Three identical insulators separate the metal layers of a small riveted thermostat stack.

- Datum: the stack's axis. A square insulating tube, 7 mm across its flats with corners clipped by 1.3 mm, runs through every layer.
- The metal layers have round ends 11 to 12 mm in diameter above and below each insulator.
- The tube is 11 mm long. For it to end inside the last layer, the three insulators together must measure 6.7 to 7.8 mm high.
- The stack is clamped with 330 N for life and must not creep or shrink. It is aged once at 200 °C.
- Neighbouring layers differ by 120 V, and the stack is tested at 1,000 V. The path over the insulator's edge must be at least 2 mm.
- Annual need: 9,000.

Lifelong clamping and the ageing at 200 °C rule out plastics that creep, because the contact setting depends on this height. Steatite keeps its size and insulates well. Dry pressing and firing suit a plain flat ring at 9,000 a year.

Each washer is 2.4 mm high, so three make 7.2 mm, inside the allowed band, and the edge path is 2.4 mm. The 11 mm outside matches the blades and tabs.

The hole is 7.4 mm square, leaving 0.2 mm a side for firing tolerance. Its corners are clipped by 1.3 mm like the tube's. With sharp corners the wall would thin to under 0.3 mm; clipped, it is about 1.1 mm at the thinnest. The 330 N load spread over about 44 mm² is 7.5 MPa in compression, which is light for steatite.

The part in CadQuery (millimetres):

```python
"""Stack washer."""

import cadquery as cq

STACK_D, WASHER_H, WASHER_EYE = 11, 2.4, 7.4
TUBE_CORNER = 1.3


def eye(width, height):
    """The stack tube's square, with clipped corners."""
    return (
        cq.Workplane("XY")
        .rect(width, width)
        .extrude(height)
        .edges("|Z")
        .chamfer(TUBE_CORNER)
    )


washer = (
    cq.Workplane("XY")
    .circle(STACK_D / 2)
    .extrude(WASHER_H)
    .cut(eye(WASHER_EYE, WASHER_H))
)

result = washer
```
